The high end of a crate washer's tunnel needs a low wall that closes the drip pan below the crate opening. Two conveyor chains return over it. 40 a year.

Datum: the machine's centreline, and the level of the pan's shoulders.

- The pan's underside is a vee: level 0 at 495 mm each side, 110 mm down in the middle. The sheet is 1.5 mm.
- Side panels stand on this wall's top edge, 34 mm up, from 313 mm outward.
- The chains are 42 mm wide, centred at ±170 mm. Their links pass 34.7 mm up and their cleats reach down to 26 mm. A slack chain hangs lower.
- Roller brackets are welded to the outer face, with inner faces 28 mm each side of each chain's centre. Each roller loads them with about 15 N, 73 mm out.
- Splashing wash water must stay in the pan.

This is a flat plate, laser-cut from 2 mm 304 and welded in. It has no folds, because the pan stiffens its whole lower edge and the load is slight. The roller load is only 15 N × 73 mm, or 1.1 N m.

The lower edge follows the pan's underside, so the plate covers the end of the pan sheet and takes one continuous seam.

The links clear the top edge by less than 1 mm, so each chain gets a notch. It is 50 mm wide: 4 mm beyond the links on each side, yet 3 mm short of the roller brackets, which keep solid plate behind their welds. It is 30 mm deep, which leaves 22 mm under the cleats for a slack chain. The notch floor is still 4 mm above the pan's shoulders, so the wall holds back water to their full height. The notch corners have 3 mm radii.

CAD program (OpenSCAD, mm):

```openscad
// Head sill.

$fn = 96;

SIDES = [1, -1];  // near, far
SKIN = 1.5;  // hood, pan, doors, covers
PLATE = 2;  // tank, end plates
HALF = 495;  // half the width of tunnel and tank
KEEL = 110;  // depth of the pan's vee
SILL_H = 34;
LINK_WIDTH = 42;
CHAIN_X = 170;
SILL_NOTCH = 30;  // deep enough for the cleats of a slack chain

eps = 1;

module rounded_rectangle(width, height, r) {
    offset(r = r)
        square([width - 2 * r, height - 2 * r], center = true);
}

// The vee and its sides, with rounded corners, running on above the sill.
module blank() {
    r = 2 * SKIN;
    offset(r = r) offset(delta = -r)
        polygon([
            [-HALF, 0], [0, -KEEL], [HALF, 0],
            [HALF, 2 * SILL_H], [-HALF, 2 * SILL_H]
        ]);
}

// It lies flat: y is the tunnel's height.
linear_extrude(height = PLATE)
    difference() {
        blank();
        translate([-HALF - eps, SILL_H])
            square([2 * (HALF + eps), SILL_H + eps]);
        for (s = SIDES)  // the returning cleats pass here
            translate([s * CHAIN_X, SILL_H])
                rounded_rectangle(LINK_WIDTH + 8, 2 * SILL_NOTCH, 3);
    }
```
